Main shell of a flying wing's right panel; a separate lower cover closes it.

- Datum: x out from the aircraft's centreline, y forward from the root's trailing edge, z up from the chord plane.
- Wing shape: root at x = 128, tip at 890, leading edge swept 33° from y = 440; about 53 mm thick at the root, 24 mm at the tip.
- Body socket: x = 107.8 to 128, y = 149.8 to 375.2, z = −9.2 to 14.2.
- Sleeves, 9 mm, along x at y = 276 (to x = 292) and y = 109 (to x = 395).
- Spar, 8 mm, from (131, 260) to (840, −100). All three tubes lie at z = 0.
- Elevon hinge from (515, −54) to (890, −212), z = 7.9.
- Servo case 24 x 23 x 12 mm, from x = 637, output at y = −50, z = 4.
- Winglet tongue, 44 x 2.8 mm, from x = 852, centred at y = −140.
- Root lug, 38 x 16 x 1.6 mm, from x = 110, centred at y = 207, z = 0 to 1.6.
- Spar ties, 33 x 14 x 3 mm, across the tubes at x = 133.5 (y = 250 to 283) and x = 393.9 (y = 102 to 135).
- Hinge film, 390 x 16 x 0.1 mm, centred on the hinge.
- Servo fairing, let into the top: T-shaped flange, 54 x 98 x 1.1 mm, from x = 631.5 and y = −101.
- Servo lead: enters the root at y = 132; its plug and socket meet at (612, −56).
- Net lift: 25 N at (480, 100).
- 8,000 a year; low mass first.

The tubes carry the bending, so the shell only has to hold its shape and pass 25 N into them. Moulded foam does that at low mass.

I leave the underside open between the leading edge and the hinge, so the cells core out in one pull. The opening stops 12 to 18 mm behind the leading edge, which stays one piece: no glue line meets the airflow or a fence post there.

The upper skin is 3.3 mm, with ribs of 3.2 mm at five stations and webs along the tubes. Spar and sleeves lie on the chord plane, half in this shell and half in the cover. The webs are narrower than the tubes, so along them only a strip 3.2 mm wide over the tube's crown touches foam; the bed is a full half-round only where a tube crosses a rib or solid foam. Near the root, and at the front sleeve's end, the sleeves have solid beds 15 mm wide, because their load enters the foam there.

The servo drops in from above, so it can be changed without opening the wing. A shallow seat along the hinge takes the hinge film. Thirty-one small ramps on top and an open channel for the servo lead are moulded in.

The model, in CadQuery:

```python
"""Right panel."""

import math
import cadquery as cq

SEAM = 0.2  # between foam mouldings
ROOT_X, TIP_X, ROOT_CHORD, SWEEP = 128, 890, 440, 33
LAND = 3  # thickness of every trailing edge
TRAILING = [(0, -150), (30, -108), (37, -82), (49, -55), (68, -30), (93, -12), (117, -2), (ROOT_X, 0), (170, -2), (260, -20), (350, -52), (440, -87), (TIP_X, -264), (1000, -307)]  # x, y
STRAKE = [(0, 640), (50, 590), (58, 548), (62, 522), (67, 501), (75, 483), (86, 469), (100, 458)]  # the leading edge runs into the nose: x, y
WING = [(0, 36, 20, 0), (ROOT_X, 34, 19, 0), (350, 26, 15, 0), (515, 22, 13, 0), (TIP_X, 14, 9, 3), (1000, 12, 8, 3)]  # x, height, depth, rise of the trailing edge
FLARE = [(ROOT_X, 388), (158, 446)]  # the body keeps the corner of the leading edge
WING_SKIN = 3.3
RIB = 3.2
BAND = [(100, 36), (200, 30), (470, -63), (497, -26), (515, -30), (900, -192), (900, -73), (100, 440)]  # outline of the lower cover
RIB_X = (205, 294, 397, 510, 765)
TONGUE_X, TONGUE_Y, TONGUE_Z = 108, (150, 375), (-9, 14)
TUBE_D = 8
SLEEVE_D = 9
FRONT_TUBE_Y, FRONT_TUBE_X, REAR_TUBE_Y, REAR_TUBE_X = 276, 292, 109, 395
SPAR = ((131, 259.6), (840, -100))
BED_W, BEDS = 15, ((FRONT_TUBE_Y, ROOT_X, 178), (FRONT_TUBE_Y, 274, 294), (REAR_TUBE_Y, ROOT_X, 178))  # solid foam where the sleeves bear: y, from x, to x
TIE_R, TIE_T, TIE_PITCH, TIES = 7, 3, 17.5, ((133.5, FRONT_TUBE_Y, -1), (393.9, REAR_TUBE_Y, 1))  # plates that tie the spar to both sleeves: x, y, the spar's side
LEAD_Y, LEAD_Z = 132, 7
LEAD_WAY = [(520, 0), (300, 68), (215, LEAD_Y), (190, LEAD_Y)]
WING_PLUG_AT = (612, -56)
LOCK_Y = 207
VANE_PITCH, VANE_HIGH, VANE_THICK = 15, 3.5, 3.4
UPPER_VANES, LOWER_VANES = range(425, 880, VANE_PITCH), range(505, 885, VANE_PITCH)
HINGE_IN, HINGE_OUT, HINGE_Z, HINGE_SLOPE = (515, -54), (TIP_X, -212), 7.9, 6
HINGE_GAP, STRIP_W, STRIP_L, STRIP_T = 2, 16, 390, 0.1  # the film is strained 1% at full throw
LINK_X = 672
SERVO_X, SERVO_Y, SERVO_Z = 637, -50, 4
SERVO_CASE = (24, 23, 12)
FAIRING_AT = (670.5, -101, 9.3)
FAIRING_SLOPE = 4.5
FAIRING_FLANGE = [(-15, 0), (15, 0), (15, 98), (-15, 98), (-15, 72), (-39, 72), (-39, 25), (-15, 25)]
FAIRING_PLINTH = [(-18, -20), (18, -20), (18, 101), (-18, 101), (-18, 75), (-42, 75), (-42, 22), (-18, 22)]  # solid foam under the fairing
TIP_LOCK, TIP_TONGUE_X, TIP_TONGUE_W, TIP_TONGUE_T = (902, -140), (852, 914), 44, 2.8


def tan(angle):
    return math.tan(math.radians(angle))


def curve(rows):
    """A smooth function through rows (u, a, b, ...) that never overshoots them."""
    rates = [[(q - p) / (b[0] - a[0]) for p, q in zip(a[1:], b[1:])] for a, b in zip(rows, rows[1:])]
    slopes = [rates[0], *([2 * p * q / (p + q) if p * q > 0 else 0 for p, q in zip(a, b)] for a, b in zip(rates, rates[1:])), rates[-1]]
    knots = [r[0] for r in rows]

    def at(u):
        k = min(max(sum(knot <= u for knot in knots) - 1, 0), len(rows) - 2)
        h = knots[k + 1] - knots[k]
        t = (u - knots[k]) / h
        out = [(1 + 2 * t) * (1 - t) ** 2 * a + t * (1 - t) ** 2 * h * p + t * t * (3 - 2 * t) * b + t * t * (t - 1) * h * q for a, b, p, q in zip(rows[k][1:], rows[k + 1][1:], slopes[k], slopes[k + 1])]
        return out if len(out) > 1 else out[0]

    return at


def steps(first, last, count):
    return [first + (last - first) * k / count for k in range(count + 1)]


def block(x, y, z):
    """A box between three pairs of limits."""
    x, y, z = sorted(x), sorted(y), sorted(z)
    return cq.Workplane(origin=(x[0], y[0], z[0])).box(x[1] - x[0], y[1] - y[0], z[1] - z[0], centered=False)


def rod(start, end, d):
    """A round from start to end, d across."""
    way = cq.Vector(*end) - cq.Vector(*start)
    return cq.Workplane(cq.Plane(origin=start, normal=way)).circle(d / 2).extrude(way.Length)


def column(points, low, high):
    return cq.Workplane(origin=(0, 0, low)).polyline(points).close().extrude(high - low)


def lane(points, width):
    """A strip of that width along a line of points."""
    points = [cq.Vector(*p) for p in points]
    ways = [(b - a).normalized() for a, b in zip(points, points[1:])]
    sides = [cq.Vector(-(a + b).y, (a + b).x) * (width / 2 / (1 + a.dot(b))) for a, b in zip(ways[:1] + ways, ways + ways[-1:])]
    strip = [p - s for p, s in zip(points, sides)] + [p + s for p, s in zip(points, sides)][::-1]
    return [(p.x, p.y) for p in strip]


trailing = curve(TRAILING)
wing_row = curve(WING)
leading = curve(STRAKE + [(x, ROOT_CHORD - (x - ROOT_X) * tan(SWEEP)) for x in (115, ROOT_X, 1000)])
CHORD_STEPS = [1 - math.cos(a) for a in steps(0, math.pi / 2, 14)]


def thickness(t):
    """The NACA four-digit thickness line, 1 at its highest."""
    return max(2.969 * math.sqrt(t) - 1.26 * t - 3.516 * t**2 + 2.843 * t**3 - 1.036 * t**4, 0)


def foil(t, height, depth, rise):
    """Top and underside of the reflexed section, at that share of its chord."""
    t = min(max(t, 0), 1)
    return height * thickness(t) * (1.03 - 0.4 * t * t) + LAND / 2 * t + rise * t**3, -depth * thickness(t) * (0.82 + 0.5 * t) - LAND / 2 * t + rise * t**3


def foil_wire(x):
    top, underside = ([cq.Vector(x, leading(x) + t * (trailing(x) - leading(x)), foil(t, *wing_row(x))[side]) for t in CHORD_STEPS] for side in (0, 1))
    points = underside[:0:-1] + top
    return cq.Wire.assembleEdges([cq.Edge.makeSpline(points, parameters=list(range(len(points)))), cq.Edge.makeLine(top[-1], underside[-1])])


def wing_z(x, y):
    return foil((leading(x) - y) / (leading(x) - trailing(x)), *wing_row(x))


wing_skin = cq.Workplane(obj=cq.Solid.makeLoft([foil_wire(x) for x in steps(ROOT_X - 8, TIP_X + 20, 11)]))

HINGE_WAY = (cq.Vector(*HINGE_OUT) - cq.Vector(*HINGE_IN)).normalized()
SERVO_SPAN = (SERVO_Y - 17, SERVO_Y + 6)


def hinge_y(x):
    return HINGE_IN[1] + (x - HINGE_IN[0]) * HINGE_WAY.y / HINGE_WAY.x


def strip_seat():
    middle = ((HINGE_IN[0] + HINGE_OUT[0]) / 2, (HINGE_IN[1] + HINGE_OUT[1]) / 2, HINGE_Z)
    return (
        cq.Workplane(cq.Plane(origin=middle, xDir=HINGE_WAY, normal=(0, 0, 1)))
        .transformed(rotate=(HINGE_SLOPE, 0, 0))
        .workplane(offset=-STRIP_T / 2)
        .rect(STRIP_L + 1, STRIP_W + 0.4)
        .extrude(5 + STRIP_T / 2)
    )


def root_tongue():
    return block((TONGUE_X, ROOT_X + 2), TONGUE_Y, TONGUE_Z)


def vortex_generators():
    """Ramps behind the leading edge on top, and low arcs ahead of the elevon underneath."""
    ramp = (
        cq.Workplane("YZ", origin=(-VANE_THICK / 2, 0, 0))
        .polyline([(7, -2), (7, 0.8), (2, VANE_HIGH), (-7, VANE_HIGH - 0.5), (-7, -2)])
        .close()
        .extrude(VANE_THICK)
        .rotate((0, 0, 0), (0, 0, 1), 20)
    )
    arc = (
        cq.Workplane("YZ", origin=(-2, 0, 0))
        .moveTo(-8, 1.5)
        .threePointArc((0, 0.5 - VANE_HIGH), (8, 1.5))
        .close()
        .extrude(4)
        .rotate((0, 0, 0), (0, 0, 1), 20)
    )
    upper = [(x, leading(x) + 0.2 * (trailing(x) - leading(x))) for x in UPPER_VANES]
    lower = [(x, hinge_y(x) + 13) for x in LOWER_VANES]
    vanes = [ramp.translate((x, y, wing_z(x, y)[0])) for x, y in upper] + [arc.translate((x, y, wing_z(x, y)[1])) for x, y in lower]
    return cq.Compound.makeCompound([vane.val() for vane in vanes])


def wing_form():
    gap = HINGE_GAP / 2 / HINGE_WAY.x
    plan = [(ROOT_X + SEAM, -20), (HINGE_IN[0], -200), (HINGE_IN[0], HINGE_IN[1] + gap), (TIP_X, HINGE_OUT[1] + gap), (TIP_X, 446), *((x + SEAM, y) for x, y in FLARE[::-1])]
    return wing_skin.intersect(column(plan, -50, 50)).union(root_tongue())


def wing_cells():
    """Bays between the ribs and the webs that carry spar and sleeves."""
    low, high = -1, 100
    webs = [lane([(x, -300), (x, 500)], RIB) for x in RIB_X]
    webs.append(lane([(ROOT_X, 261), (TIP_X, -125.5)], RIB))
    webs += [lane([(ROOT_X, y), (x, y)], RIB) for y, x in ((FRONT_TUBE_Y, RIB_X[1]), (REAR_TUBE_Y, RIB_X[2]))]
    webs += [lane([(start, y), (end, y)], BED_W) for y, start, end in BEDS]
    webs.append([(FAIRING_AT[0] + x, FAIRING_AT[1] + y) for x, y in FAIRING_PLINTH])
    webs.append(lane([(ROOT_X, LOCK_Y), (152, LOCK_Y)], 22))
    webs.append(lane([(TIP_TONGUE_X[0] - 4, TIP_LOCK[1]), (TIP_X, TIP_LOCK[1])], TIP_TONGUE_W + 7))

    cells = column([(ROOT_X + 4, 37.6), (200.6, 33.5), (468.8, -58.8), (495.5, -22.2), (515, -26.5), (TIP_X - 4, -182.5), (TIP_X - 4, -68.5), (150, 403), (ROOT_X + 4, 385)], low, high)
    for web in webs:
        cells = cells.cut(column(web, low, high))
    bays = [cell for cell in cells.solids().vals() if cell.Volume() > 400 * (high - low)]
    return cq.Workplane(obj=cq.Compound.makeCompound(bays)).intersect(wing_skin.translate((0, 0, -WING_SKIN)))


def wing_channels():
    """Rounds that cut the beds of spar and sleeves, and the slots of their ties."""
    reach = BED_W / 2 + 0.1
    slots = [block((x - TIE_T / 2 - 0.1, x + TIE_T / 2 + 0.1), (y - side * reach, y + side * (TIE_PITCH + 1.5 + reach)), (-TIE_R - 0.2, TIE_R + 0.2)) for x, y, side in TIES]
    return [rod((*SPAR[0], 0), (*SPAR[1], 0), TUBE_D + 0.1), rod((100, FRONT_TUBE_Y, 0), (FRONT_TUBE_X + 0.3, FRONT_TUBE_Y, 0), SLEEVE_D + 0.1),
            rod((100, REAR_TUBE_Y, 0), (REAR_TUBE_X + 0.3, REAR_TUBE_Y, 0), SLEEVE_D + 0.1), *slots]


def tongue_cells(z, wall):
    return [block((TONGUE_X + wall, ROOT_X - 2), y, z) for y in ((TONGUE_Y[0] + wall + 0.8, 195), (219, 268), (284, TONGUE_Y[1] - wall - 0.8))]


def servo_pocket():
    x, (rear, front), sole = SERVO_X, SERVO_SPAN, SERVO_Z - SERVO_CASE[2] / 2
    plan = [(x - 0.1, rear - 0.1), (x + 17, rear - 0.1), (x + 17, rear - 5), (x + 21, rear - 5), (x + 21, rear - 0.1), (LINK_X + 6, rear - 0.1), (LINK_X + 6, front + 5), (x + 17, front + 5), (x + 17, front + 0.1), (x - 0.1, front + 0.1)]
    return column(plan, sole, 30)


def fairing_seat():
    flange = cq.Face.makeFromWires(cq.Wire.makePolygon([cq.Vector(*p) for p in FAIRING_FLANGE], close=True))
    rim = flange.fillet2D(4, flange.Vertices()).outerWire().offset2D(0.2)[0]
    seat = cq.Solid.extrudeLinear(rim, [], cq.Vector(0, 0, 10))
    return cq.Workplane(obj=seat).rotate((0, 0, 0), (1, 0, 0), FAIRING_SLOPE).translate(FAIRING_AT)


def panel_form():
    return (
        wing_form()
        .union(vortex_generators())
        .cut(column(BAND, -40, 0))
        .cut(strip_seat())
        .cut(fairing_seat())
        .cut(servo_pocket())
        .cut(block((LINK_X - 3, LINK_X + 3), (SERVO_SPAN[0] - 18, SERVO_Y), (9.5, 30)))  # room for the link
    )


def panel_rooms():
    lead = [column(lane(LEAD_WAY[:2], 5), -1, 8), column(lane(LEAD_WAY[1:], 9), -1, LEAD_Z + 4)]
    lead.append(block((ROOT_X - 2, ROOT_X + 6), (LEAD_Y - 2.5, LEAD_Y + 2.5), (-1, 4.2)))  # too narrow for the plug to fall in
    lead.append(block((WING_PLUG_AT[0] - 16, SERVO_X + 3), (WING_PLUG_AT[1] - 5.5, WING_PLUG_AT[1] + 5.5), (-1, 7)))  # a lifted servo draws its plug and socket out here
    seats = [block((TONGUE_X + 1.9, 148.1), (LOCK_Y - 8.1, LOCK_Y + 8.1), (-1, 1.6)), block((TIP_TONGUE_X[0] - 0.1, TIP_X + 2), tip_tongue_span(0.1), (-1, TIP_TONGUE_T))]
    return [wing_cells()] + tongue_cells((-1, TONGUE_Z[1] - RIB), RIB) + wing_channels() + lead + seats


def tip_tongue_span(play=0):
    return TIP_LOCK[1] - TIP_TONGUE_W / 2 - play, TIP_LOCK[1] + TIP_TONGUE_W / 2 + play


def make_right_panel():
    panel = panel_form()
    for room in panel_rooms():
        panel = panel.cut(room)
    return panel


result = make_right_panel()
```
